A magnet between the rails must open a model train's coupler hook. This pin is the hook's hinge and also the piece that the magnet draws.

Datum: hinge axis at coupler mid-height; mm.

- The hook's tang is moulded acetal, 1.3 thick, centred on mid-height, with a 0.79 hole. The pin turns with it.
- The coupler head's cheeks lie 0.75 to 1.65 above and below. The upper hole is 1.25 across, the lower 0.95.
- The hook opens toward its own side, the right (+x, with y ahead and z up), by 30°.
- Rail tops lie 10.15 below. The coupler may droop by 0.5, and 0.4 must stay clear.
- The facing coupler carries the same pin, turned half round, 6.8 ahead.
- Pull on the hinge: 2 N.
- Needed: 40,000 a year.

The magnet needs soft magnetic steel, and so does the cold heading that forms the pin's 1.1 mm head. Zinc plating keeps off rust. At 0.8 mm the shank is free in the lower cheek; the pull bends it to about 22 MPa at most, reckoned on the knurl's 0.74 mm root. In the tang a plain shank is only 0.01 mm oversize, less than a moulded hole varies, so it may slip and leave the hook shut. A straight knurl is therefore rolled right under the head, 1 mm long and raised to 0.86 mm. That is 0.07 mm over the hole, and still 0.04 mm over one that comes out 0.03 mm too wide. The knurl ends inside the tang.

The head seats on the tang and so sets the pin's depth. It is 1 mm high and ends flush with the upper cheek, where it serves as the upper bearing.

Below, the pin curves on a 3.5 mm radius into a level tail, 1.2 mm above the rail. After 0.5 mm of droop, 0.7 mm remains.

The tail reaches 4 mm from the hinge. Two tails pointing straight ahead would need 8 mm, and there are only 6.8. Each is therefore aimed 27° toward the side to which its hook opens, and they pass with about 2.3 mm between them. The pin is pressed in straight and bent afterwards.

The model, in CadQuery:

```python
"""Trip pin. Pressed in straight, down to its head, which seats on the hook's tang; then its tail is bent to a level skid. A knurl under the head grips the tang."""

from math import cos, radians, sin
import cadquery as cq

FLANGE_DEPTH = 0.65
DROOP = 0.5  # of the hook, as its weight takes up the play; it is drawn high by half of this
COUPLER_Z = FLANGE_DEPTH + 9.9 + DROOP / 2
HEAD_H = 3.3
TANG_T = 1.3
PIN_D = 0.8
PIN_HEAD_D = 1.1
PIN_POINT = 0.1
KNURL_D, KNURL_L, KNURL_TEETH = 0.86, 1, 20  # rolled: its roots lie as far below the shank's surface as its crests stand above
PIN_CLEAR, PIN_R, PIN_TAIL, PIN_AIM = 0.7, 3.5, 0.5, 27  # its skid clears the rail by so much, once the coupler has drooped


def polar(r, bearing):
    """A point in plan; the bearing turns from +y toward +x."""
    return r * sin(radians(bearing)), r * cos(radians(bearing))


PIN_LOW = FLANGE_DEPTH + PIN_CLEAR + DROOP + PIN_D / 2 - COUPLER_Z
PIN_PLANE = cq.Plane(
    origin=(0, 0, 0),
    xDir=(*polar(1, PIN_AIM), 0),
    normal=(*polar(1, PIN_AIM + 90), 0),
)
PIN_PATH = (
    cq.Workplane(PIN_PLANE)
    .moveTo(0, TANG_T / 2 - KNURL_L)
    .lineTo(0, PIN_LOW + PIN_R)
    .tangentArcPoint((PIN_R, PIN_LOW), relative=False)
    .lineTo(PIN_R + PIN_TAIL, PIN_LOW)
)

head = (
    cq.Workplane("XY", origin=(0, 0, TANG_T / 2))
    .circle(PIN_HEAD_D / 2)
    .extrude((HEAD_H - TANG_T) / 2)
)

knurl = (
    cq.Workplane("XY", origin=(0, 0, TANG_T / 2))
    .polyline([
        polar((KNURL_D if k % 2 else 2 * PIN_D - KNURL_D) / 2, 180 * k / KNURL_TEETH)
        for k in range(2 * KNURL_TEETH)
    ])
    .close()
    .extrude(-KNURL_L)
)

pin = (
    cq.Workplane("XY", origin=(0, 0, TANG_T / 2 - KNURL_L))
    .circle(PIN_D / 2)
    .sweep(PIN_PATH)
    .faces(">Y")
    .edges()
    .chamfer(PIN_POINT)
    .union(knurl)
    .union(head)
)

result = pin
```
